The face half of a humanoid's helmet: adult head size, smooth, and light, since small neck drives carry it.

Datum: centre of the neck's top flange; x left, y rear, z up.
- Head frame: a strip whose front end has its outer face at y = −72, with 3.4 mm holes at x = ±18, z = 38. Screws come from inside.
- Rear half: meets it at y = 12.
- Visor: bonded in, flush. In side view its rear edge runs through (y, z) = (−60, 15), (−47, −17), (−62, −109) and (−82, −147).
- Ear caps: 65 mm across, 34 mm spigot, at y = 12, z = −28, seats at x = ±75. Bonded.
- Neck cover: 82 mm across, up to z = −140. The head must nod 30° about x at z = −94 and roll 20° about y at z = −42, each way.
- Outside limits: 200 mm wide, y = −130, z = −180 to 100.
- Outdoors, light drizzle. 50 a year.

The shape curves both ways and has a large visor opening, so I print it in resin and paint it. At 50 a year a mould for such a form isn't worth its price. A 2 mm wall keeps it light and still stiff, because the surface is domed.

The helmet is 170 mm wide at most, reaches y = −113 with its visor, and its crown stands at z = 88.

Two 10 mm posts run from the forehead back to the frame at y = −72. Tapping screws enter them from inside through 2.3 mm pilot holes, so no screw shows in the face.

At each ear the skin steps in to a flat seat at x = ±75, 68 mm across, with a 34.2 mm hole for the cap's spigot. The split passes through the ears' centre, so each cap covers part of the seam. Over the crown a plain butt joint would let drizzle seep in onto the neck drives. So this half has an inner lip from ear to ear, 1.5 mm thick and reaching 5 mm under the rear half. Self-adhesive closed-cell foam, 1.5 mm thick, lies on the lip and round its two ends; the rear half squeezes it to about 1 mm.

The neck opening has a radius of 62 mm against the neck cover's 41. With that alone I estimate contact at about 19° of nod and 15° of roll, 11° and 5° short of what is asked. So the jaw's edge lies up to about 40 mm higher, at z = −105 to −120, and this half has no chin. The edge comes closest to the cover at x = 60, y = −60, z = −116. A roll of 20° takes that point to x = 31, z = −132, and a nod of 30° on top of it to y = −33. That is √(31² + 33²) = 45 mm from the neck's axis, 4 mm clear of the cover.

The visor's designer is asked to carry this edge on, from the jaw's front end at y = −65, z = −120 to about z = −155 at the chin, with 2 mm of air round all that the cover sweeps. The strip of chin left there, about 4 mm high, becomes part of the visor. Uncut, the visor's lower corners would still meet the cover when the head nods and rolls together. A shallow groove, 2 mm wide, marks the jaw.

The model, in FreeCAD:

```python
"""Helmet front."""

import math
import FreeCAD as App
import Part
from FreeCAD import Vector

X = Vector(1, 0, 0)
Y = Vector(0, 1, 0)
FAR = 400  # a cut that runs right through
WRIST_FLANGE = 200
NECK_Z = 1412
HEAD_Z = NECK_Z + WRIST_FLANGE
TAPPING_PILOT = 2.3
WALL = 2
HEAD_ROWS = [(1451, -16, 16, -76, -46, 2.1), (1456, -33, 33, -85, -24, 2.1), (1468, -50, 50, -93, 6, 2.2), (1486, -63, 63, -99, 36, 2.3), (1510, -71, 71, -105, 56, 2.2),
             (1540, -78, 78, -110, 82, 2.25), (1572, -83, 83, -113, 99, 2.3), (1605, -85, 85, -112, 105, 2.3), (1640, -80, 80, -103, 99, 2.2), (1668, -66, 66, -84, 81, 2.1),
             (1688, -44, 44, -55, 54, 2), (1697, -23, 23, -29, 28, 2), (1700, -5, 5, -6, 6, 2)]
VISOR_BROW = [(-125, 1613), (-90, 1620), (-60, 1627)]
VISOR_SIDE = [(-60, 1627), (-51, 1621), (-47, 1595), (-53, 1545), (-62, 1503), (-71, 1477), (-82, 1465), (-125, 1446)]
JAW_SEAM, JAW_GROOVE = [(-14, 1553), (-2, 1524), (30, 1484)], (2, 0.8)  # from under the ear down and back
EAR_AT, HEAD_EAR_R, HEAD_EAR_X, NECK_HOLE_Y, NECK_HOLE_R = (12, 1584), 34, 75, -4, 62
NECK_RIM = [(-100, 1471), (-65, 1492.5), (-50, 1502), (-33, 1507), (-12, 1503), (12, 1501.5), (28, 1506.5), (50, 1511), (62, 1514.5)]  # the lower edge in side view, clear of the neck cover at full nod and roll
HEAD_FRAME_Y = 72
LIP_T, LIP_REACH, SEAL_T = 1.5, 5, 1  # the lip over the crown, and its foam seal as it lies squeezed
FACE_SCREWS = [(-18, 38), (18, 38)]


def running(lengths):
    """The sums along a list of lengths, from 0."""
    sums = [0]
    for length in lengths:
        sums.append(sums[-1] + length)
    return sums


def half_outline(row, way, count):
    """Points at even steps on the rear or the front half of a section, a full ellipse."""
    z, x0, x1, y0, y1, n = row
    turns = [k * math.pi / 200 for k in range(201)]
    fine = [Vector(way * (x1 - x0) / 2 * math.copysign(abs(math.cos(t)) ** (2 / n), math.cos(t)), way * (y1 - y0) / 2 * abs(round(math.sin(t), 9)) ** (2 / n), 0) for t in turns]
    run, points = running([(b - a).Length for a, b in zip(fine, fine[1:])]), []
    for k in range(count + 1):
        s = run[-1] * k / count
        i = max(j for j in range(200) if run[j] <= s)
        point = fine[i] + (fine[i + 1] - fine[i]) * ((s - run[i]) / (run[i + 1] - run[i]))
        points.append(Vector((x0 + x1) / 2, (y0 + y1) / 2, z) + point)
    return points, run[-1] / count


def clamped_spline(points, first, last):
    """A cubic spline through the points at parameters 0, 1, 2..., with the given end derivatives."""
    n = len(points) - 1
    diagonal = [2.0] + [4.0] * (n - 1) + [2.0]
    right = [points[0] * 3 + first, *(p * 6 for p in points[1:-1]), points[-1] * 3 - last]
    for k in range(1, n + 1):
        right[k] = right[k] - right[k - 1] * (1 / diagonal[k - 1])
        diagonal[k] -= 1 / diagonal[k - 1]
    inner = [None] * (n + 1)
    inner[n] = right[n] * (1 / diagonal[n])
    for k in range(n - 1, -1, -1):
        inner[k] = (right[k] - inner[k + 1]) * (1 / diagonal[k])
    poles = [points[0], points[0] + first * (1 / 3), *inner[1:n], points[-1] - last * (1 / 3), points[-1]]
    curve = Part.BSplineCurve()
    curve.buildFromPolesMultsKnots(poles, [4] + [1] * (n - 1) + [4], [float(k) for k in range(n + 1)], False, 3)
    return curve.toShape()


def outline(row, count=12):
    edges = []
    for way in (1, -1):
        points, step = half_outline(row, way, count)
        edges.append(clamped_spline(points, Y * (way * step), Y * (-way * step)))
    return Part.Wire(edges)


def even(rows, count):
    """Rows at even steps, on curves through the given ones that never overshoot them."""
    steps = [math.hypot(b[0] - a[0], max(abs(v - u) for u, v in zip(a[1:5], b[1:5]))) for a, b in zip(rows, rows[1:])]
    rates = [[(v - u) / h for u, v in zip(a, b)] for a, b, h in zip(rows, rows[1:], steps)]
    slopes = [rates[0], *([2 * p * q / (p + q) if p * q > 0 else 0 for p, q in zip(a, b)] for a, b in zip(rates, rates[1:])), rates[-1]]
    starts = running(steps)
    for i in range(count):
        s = i * starts[-1] / (count - 1)
        k = max(j for j in range(len(steps)) if starts[j] <= s)
        t, h = (s - starts[k]) / steps[k], steps[k]
        yield [(1 + 2 * t) * (1 - t) ** 2 * a + t * (1 - t) ** 2 * h * p + t * t * (3 - 2 * t) * b + t * t * (t - 1) * h * q
               for a, b, p, q in zip(rows[k], rows[k + 1], slopes[k], slopes[k + 1])]


def sections(rows, zero, wall, ends, count=22):
    """Even rows with the height zero at z = 0. With a wall: those of the room inside, its ends moved along z."""
    rows = list(even(rows, count))
    inner = []
    for k, row in enumerate(rows):
        before, after = rows[max(k - 1, 0)], rows[min(k + 1, len(rows) - 1)]
        slopes = [(after[i] - before[i]) / (after[0] - before[0]) * (-1) ** i for i in range(1, 5)]
        rise = wall * math.sin(math.atan(min(slopes, key=abs))) * (0 < k < len(rows) - 1)
        sides = [row[i] - (-1) ** i * min(wall * math.hypot(1, s) - rise * s, 2 * wall, key=abs) for i, s in zip(range(1, 5), slopes)]
        inner.append([row[0] + rise - zero, *sides, row[5]])
    inner[0][0] += ends[0]
    inner[-1][0] += ends[1]
    return inner


def sculpt(rows, zero, wall=0, ends=(0, 0)):
    """A smooth solid through the rows."""
    return Part.makeLoft([outline(row) for row in sections(rows, zero, wall, ends)], True, False, False, 8)


def side_view(points):
    return [Vector(0, y, z - HEAD_Z) for y, z in points]


def spline(points):
    curve = Part.BSplineCurve()
    curve.interpolate(points)
    return curve.toShape()


def right_through(edges):
    """A profile in side view, extruded across the whole head."""
    face = Part.Face(Part.Wire(edges))
    return face.translated(X * -FAR).extrude(X * (2 * FAR))


def part_of(whole, ys, zs=(-2 * FAR, 2 * FAR)):
    return whole.common(Part.makeBox(2 * FAR, ys[1] - ys[0], zs[1] - zs[0], Vector(-FAR, ys[0], zs[0])))


def jaw_seam():
    """The groove behind each cheek."""
    width, depth = JAW_GROOVE
    seam = side_view(JAW_SEAM)
    center = Part.Arc(*seam).toShape().Curve.Center
    out = [(p - center).normalize() * (width / 2) for p in seam]
    outer = [p + u for p, u in zip(seam, out)]
    inner = [p - u for p, u in zip(seam, out)]
    groove = right_through([
        Part.Arc(*outer).toShape(),
        Part.Arc(outer[2], seam[2] + X.cross(out[2]), inner[2]).toShape(),
        Part.Arc(inner[2], inner[1], inner[0]).toShape(),
        Part.Arc(inner[0], seam[0] - X.cross(out[0]), outer[0]).toShape(),
    ])
    return groove.cut(sculpt(HEAD_ROWS, HEAD_Z, depth))


def head_shell():
    ear_z = EAR_AT[1] - HEAD_Z
    room = sculpt(HEAD_ROWS, HEAD_Z, WALL, (WALL, -WALL))
    for x, z in FACE_SCREWS:
        room = room.cut(Part.makeCylinder(5, FAR - HEAD_FRAME_Y, Vector(x, -HEAD_FRAME_Y, z), -Y))
    for way in (-1, 1):
        start = HEAD_EAR_X - WALL
        room = room.cut(Part.makeCylinder(HEAD_EAR_R + WALL, FAR - start, Vector(way * start, EAR_AT[0], ear_z), X * way))

    shell = sculpt(HEAD_ROWS, HEAD_Z).cut(jaw_seam()).cut(room)
    shell = shell.cut(Part.makeCylinder(NECK_HOLE_R, FAR - 70, Vector(0, NECK_HOLE_Y, -FAR)))
    rim = side_view(NECK_RIM)
    corners = side_view([(NECK_RIM[k][0], HEAD_ROWS[0][0] - 1) for k in (-1, 0)])
    shell = shell.cut(right_through([spline(rim), *Part.makePolygon([rim[-1], *corners, rim[0]]).Edges]))
    for way in (-1, 1):
        shell = shell.cut(Part.makeCylinder(HEAD_EAR_R, FAR - HEAD_EAR_X, Vector(way * HEAD_EAR_X, EAR_AT[0], ear_z), X * way))
    shell = shell.cut(Part.makeCylinder((HEAD_EAR_R + 0.2) / 2, 2 * FAR, Vector(-FAR, EAR_AT[0], ear_z), X))
    for x, z in FACE_SCREWS:
        shell = shell.cut(Part.makeCylinder(TAPPING_PILOT / 2, 9.5, Vector(x, -HEAD_FRAME_Y, z), -Y))
    return shell


def drawn_in(inset):
    """The head's solid, scaled about the flange's centre. Over the crown, which is nearly round, its skin lies that much further in."""
    k = 1 - inset / max(row[2] for row in HEAD_ROWS)
    return sculpt([(HEAD_Z + (z - HEAD_Z) * k, *(v * k for v in sides), n) for z, *sides, n in HEAD_ROWS], HEAD_Z)


def crown_lip():
    """From ear to ear: its root stands on this half's skin and ears, its tongue leaves room for the seal under the rear half and over that half's ears."""
    split, ear_top = EAR_AT[0], EAR_AT[1] - HEAD_Z + HEAD_EAR_R + WALL
    root = part_of(drawn_in(WALL / 2), (split - LIP_REACH, split), (ear_top - WALL / 2, FAR))
    tongue = part_of(drawn_in(WALL + SEAL_T), (split - 1, split + LIP_REACH), (ear_top + SEAL_T, FAR))
    return root.fuse(tongue).removeSplitter().cut(drawn_in(WALL + SEAL_T + LIP_T))


def visor():
    brow, side = side_view(VISOR_BROW), side_view(VISOR_SIDE)
    return right_through([Part.Arc(*brow).toShape(), spline(side), Part.LineSegment(side[-1], brow[0]).toShape()])


helmet = part_of(head_shell(), (-FAR, EAR_AT[0]))
helmet = helmet.fuse(crown_lip()).removeSplitter()
helmet = helmet.cut(visor())

result = helmet.removeSplitter()
Part.show(result)
```
